Corner lamps on our robot shine through a three-cornered window in the steel bumper. The window needs a cover that spreads the light of small LEDs, so that people see one lit area.

Using x from the robot's centreline and z from the floor, in mm, the window's corners are (297, 86), (262, 86) and (297, 75). A decorative trim, 2 thick, lies on the bumper beside it. Its free edge runs from (300, 71.4) to (242, 89), and its outline ends at x 300 and z 89. The cover should complete that outline and not stand proud, since trolleys and boots scrape past. It's bonded to the bumper's face. 1600 a year, with no money for a mould.

Opal polycarbonate sheet spreads the light and survives knocks that would crack acrylic. Laser cutting gives the outline without tooling, and the edge that it browns lies outside the lit area.

The sheet is 2 mm thick, so it lies level with the trim and offers no edge to a trolley that slides across from it. The top and outer edges stand 2 mm off the bumper, as the trim's own do, and a scrape from those sides can still catch them. They are drawn square and must be bevelled on the front, 1.5 at 45°. That leaves only 0.5 upright, and the bevel stays within the 3 mm by which the lens overlaps the steel there. The outline is a triangle with corners at (300, 72), (300, 89) and (244, 89), which completes the trim's outer corner. Along the sloping edge a gap of about 0.6 takes up tolerances in both parts.

Around the window the lens overlaps the steel by 3 mm at the top and outer side, and by at least 2 mm along the slope. That land carries the adhesive outside the lit area. The two corners at x 300 are rounded by 1 and the sharp tip by 0.5. There are no screw holes, which would shade the light and start cracks.

CAD program (FreeCAD, mm):

```python
"""Lens."""

import math
import FreeCAD as App
import Part
from FreeCAD import Vector

TRIM_T, TRIM_X, TRIM_Z = 2, 300, (46, 89)
LENS_X, LENS_Z = 244, 72  # the lens runs from here to the trim's upper outer corner


def rounded_corner(before, corner, after, radius):
    """Start, middle and end of the arc that rounds a corner."""
    a, b = (before - corner).normalize(), (after - corner).normalize()
    half = math.acos(max(-1, min(1, a.dot(b)))) / 2
    return corner + a * (radius / math.tan(half)), corner + (a + b).normalize() * (radius / math.sin(half) - radius), corner + b * (radius / math.tan(half))


def contour(y, *corners):
    """A closed outline at y through round corners (x, z, radius)."""
    points = [Vector(c[0], y, c[1]) for c in corners]
    arcs = [rounded_corner(points[k - 1], p, points[(k + 1) % len(points)], c[2]) for k, (p, c) in enumerate(zip(points, corners))]
    edges = []
    for arc, following in zip(arcs, arcs[1:] + arcs[:1]):
        edges.append(Part.Arc(*arc).toShape())
        edges.append(Part.LineSegment(arc[-1], following[0]).toShape())
    return Part.Face(Part.Wire(edges))


profile = contour(-TRIM_T / 2, (TRIM_X, LENS_Z, 1), (TRIM_X, TRIM_Z[1], 1), (LENS_X, TRIM_Z[1], 0.5))
lens = profile.extrude(Vector(0, TRIM_T, 0))

result = lens
Part.show(result)
```
